Lid wanted for the rear of a robot's forearm gearbox, 200 a year. It keeps the grease in while a hollow tube turns through its middle.

Datum: the gearbox's rear face on the tube's axis, z to the rear. The face is Ø160, with a Ø141 bore 5 mm deep and six M4 threads on Ø151, the first at 30° from the horizontal. The tube is Ø50 and ends at z = 12 mm. Its lip seal, 50 × 62 × 7 mm, goes into the lid from the grease side.

Seen from the rear, with x to the right and y up, a cable junction is screwed to the lid's outside by two M4 at x = 48, y = −32 and 16 mm. Grease is pumped in through an M6 nipple and drained through an M6 plug. The junction weighs little, and there is no other load. The arm carries this part, so keep it light.

There is hardly any load, so weight and tightness decide. Aluminium 6061, turned in two chuckings, makes a light disc that is true to the tube.

The flange is Ø160 × 6 mm, as wide as the gearbox face. In front of it a spigot, 4 mm long, centres the lid in the Ø141 bore and with it the seal on the tube. Together they are 10 mm thick in the middle: 7 mm for the seal and a 3 mm lip that stops it from being pushed out. The lip's Ø53 hole clears the tube by 1.5 mm.

The junction's two threads are blind, with 6 mm of thread in the 10 mm thickness, so no grease follows the screws. The two M6 grease ports go right through, 52 mm above and below the axis; the lower one drains and the upper one fills. Liquid gasket closes the flat joint between flange and gearbox. The outside is painted; the faces of that joint stay bare.

CAD program (build123d, mm):

```python
"""Rear cover of the forearm's gearbox (J4).

Turned half round y from the brief's datum: z runs forward, the gearbox's rear face is z = 72, and x points the other way.
"""

import math
from collections import namedtuple
from functools import cache
from build123d import *

LEAD = 0.5  # lead-in of seats and shafts
Metric = namedtuple("Metric", "pitch clear head sink")
M = {2.5: Metric(0.45, 2.9, 4.5, 5), 3: Metric(0.5, 3.4, 5.5, 6), 4: Metric(0.7, 4.5, 7, 8), 5: Metric(0.8, 5.5, 8.5, 10), 6: Metric(1, 6.6, 10, 11),
     8: Metric(1.25, 9, 13, 14), 10: Metric(1.5, 11, 16, 17.5), 12: Metric(1.75, 13.5, 18, 20), 16: Metric(2, 18, 24, 26)}
WAYS = {"+X": Vector(1, 0, 0), "-X": Vector(-1, 0, 0), "+Y": Vector(0, 1, 0), "-Y": Vector(0, -1, 0), "+Z": Vector(0, 0, 1), "-Z": Vector(0, 0, -1)}
MIDDLE = (0, 0)
POINT = math.tan(math.radians(20)) / 2  # length of a 140 degree drill point for each mm of diameter


def polar(r, angle, centre=MIDDLE):
    return centre[0] + r * math.cos(math.radians(angle)), centre[1] + r * math.sin(math.radians(angle))


def circle_of(count, pcd, start=0, centre=MIDDLE):
    return tuple(polar(pcd / 2, start + k * 360 / count, centre) for k in range(count))


def grid(firsts, seconds):
    return tuple((a, b) for a in firsts for b in seconds)


def both(v, centre=0):
    return centre - v, centre + v


def box_corners(a0, a1, b0, b1):
    return [(a0, b0), (a1, b0), (a1, b1), (a0, b1)]


def spot(axis, level, p):
    """The point at level along an axis; p lies on the other two axes, in the order X, Y, Z."""
    v = list(p[:2])
    v.insert("XYZ".index(axis[-1]), level)
    return Vector(v)


def seat(way, level, p=MIDDLE):
    """A place on a face, with z pointing out of it."""
    return Plane(spot(way, level, p), x_dir=WAYS["+Y" if "X" in way else "+X"], z_dir=WAYS[way]).location


def outline(axis, level, corners, r=0, inset=0):
    """A polygon across an axis, its corners (a, b) or (a, b, radius) rounded, and its sides moved in by inset."""
    points = [Vector(*c[:2]) for c in corners]
    turn = math.copysign(1, sum(p.cross(q).Z for p, q in zip(points, points[1:] + points[:1])))
    bends = []
    for k, p in enumerate(points):
        u, v = (p - points[k - 1]).normalized(), (points[(k + 1) % len(points)] - p).normalized()
        hand, cos = math.copysign(1, u.cross(v).Z), math.sqrt((1 + u.dot(v)) / 2)
        inward = Vector(-(u + v).Y, (u + v).X).normalized()
        p, radius = p + inward * (turn * inset / cos), corners[k][2] if len(corners[k]) > 2 else r
        radius = radius and max(radius - inset * turn * hand, 1)
        run = radius * math.sqrt(1 - cos ** 2) / cos
        bends.append([spot(axis, level, tuple(q)) for q in (p - u * run, p + inward * (hand * radius * (1 / cos - 1)), p + v * run)])
    edges = []
    for before, bend in zip(bends[-1:] + bends, bends):
        edges.append(Edge.make_line(before[2], bend[0]))
        if (bend[0] - bend[2]).length > 1e-6:
            edges.append(Edge.make_three_point_arc(*bend))
    return Face(Wire(edges))


def prism(axis, start, end, corners, r=0, mode=Mode.ADD):
    extrude(outline(axis, start, corners, r), end - start, dir=WAYS["+" + axis], mode=mode)


def revolved(points, mode=Mode.ADD):
    revolve(outline("Y", 0, points), Axis.Z, mode=mode)


Holes = namedtuple("Holes", "way level at d depth kind blind sink cone over pitch", defaults=("drill", False, None, 0, 0, 0))


def tapped(way, level, at, m, depth, blind=True, pitch=0, over=0):
    """In a blind hole the tap runs one pitch further than depth, for its lead."""
    pitch = pitch or M[m].pitch
    return Holes(way, level, at, m, depth + blind * pitch, "tap", blind, over=over, pitch=pitch)


def cleared(way, level, at, m, depth, sink=0, over=0):
    return Holes(way, level, at, M[m].clear, depth, sink=(M[m].sink, sink) if sink else None, over=over)


def pilot(h):
    """Diameter and depth of the drill that goes ahead of a tap or reamer."""
    d = {"drill": h.d, "tap": round((h.d - h.pitch) * 20) / 20, "ream": round(h.d - 0.2, 1)}[h.kind]
    return d, h.depth + h.blind * {"drill": 0, "tap": 2 * h.pitch, "ream": 1}[h.kind]


def hole_section(h):
    r, (d, deep) = h.d / 2, pilot(h)
    mouth = [(r, h.over)]
    if h.sink:
        mouth = [(h.sink[0] / 2, h.over), (h.sink[0] / 2, -h.sink[1]), (r, -h.sink[1])]
    elif h.cone or h.kind == "ream":
        wide = h.cone / 2 or r + 0.3
        mouth = [(wide, 0), (r, r - wide)]
    ahead = [(d / 2, -h.depth), (d / 2, -deep)] if deep > h.depth else []
    return [(0, mouth[0][1]), *mouth, (r, -h.depth), *ahead, (0, -deep - h.blind * POINT * d)]


def machine(cuts):
    """Cuts a piece's faces, seats, pockets and holes."""
    for c in cuts.values():
        if isinstance(c, Holes):
            section, at = hole_section(c), c.at
        elif isinstance(c.size, tuple):
            out, (a, b, r) = 1 if "+" in c.way else -1, c.size
            prism(c.way[1], c.level - out * c.depth, c.level + out * c.over, box_corners(*both(a / 2, c.at[0]), *both(b / 2, c.at[1])), r, Mode.SUBTRACT)
            continue
        else:
            r, at = c.size / 2, [c.at]
            mouth = [(r + c.lead, 0), (r, -c.lead)] if c.fit and c.lead else [(r, c.over)]
            section = [(0, mouth[0][1]), *mouth, (r, -c.depth), (0, -c.depth)]
        with Locations(*(seat(c.way, c.level, p) for p in at)):
            add(Solid.revolve(outline("Y", 0, section), 360, Axis.Z), mode=Mode.SUBTRACT)


Round = namedtuple("Round", "start outside inside edge", defaults=((), LEAD))


def contour(start, steps):
    points, z = [], start
    for d, to, *end in steps:
        points += [p for p in ((d / 2, z), ((end or [d])[0] / 2, to)) if p not in points[-1:]]
        z = to
    return points


def round_section(piece):
    """Half the section as (radius, z), with the square outer corners chamfered."""
    end = piece.outside[-1][1]
    points = [Vector(p) for p in contour(piece.start, piece.outside) + contour(piece.start, piece.inside or [(0, end)])[::-1]]
    section = []
    for k, p in enumerate(points):
        u, v = p - points[k - 1], points[(k + 1) % len(points)] - p
        edge = min(piece.edge, 0.4 * u.length, 0.4 * v.length)
        square = p.X > 0 and edge > 0.15 and u.normalized().cross(v.normalized()).Z > 0.999
        section += [p - u.normalized() * edge, p + v.normalized() * edge] if square else [p]
    return [(p.X, p.Y) for p in section]


def turned(piece, cuts={}):
    with BuildPart() as part:
        revolved(round_section(piece))
        machine(cuts)
    return part.part


GREASE_THREAD = 6
BLOCK_EARS = 24
BARREL_D = 160
BARREL_REAR = 72
J4_TUBE_SEAL = (50, 62, 7)
J4_TUBE_D = 50
J4_REAR_PILOT = 141
J4_REAR_SCREWS = circle_of(6, 151, 30)
ELBOW_PLUG_SCREWS = grid([-48], both(BLOCK_EARS, -8))
J4_REAR_T, J4_GREASE = 6, grid([0], both(52))  # drain and inlet
J4_REAR_COVER = Round(BARREL_REAR - J4_REAR_T, [(BARREL_D, BARREL_REAR), (J4_REAR_PILOT - 0.05, BARREL_REAR + 4)], [(J4_TUBE_D + 3, BARREL_REAR + 4 - J4_TUBE_SEAL[2]), (J4_TUBE_SEAL[1], BARREL_REAR + 4)])
J4_REAR_CUTS = {"screws": cleared("-Z", J4_REAR_COVER.start, J4_REAR_SCREWS, 4, J4_REAR_T), "plug screws": tapped("-Z", J4_REAR_COVER.start, ELBOW_PLUG_SCREWS, 4, 6),
                "grease ports": tapped("-Z", J4_REAR_COVER.start, J4_GREASE, GREASE_THREAD, J4_REAR_T + 4, False)}


@cache
def make_j4_rear_cover():
    return turned(J4_REAR_COVER, J4_REAR_CUTS)


result = make_j4_rear_cover()
```
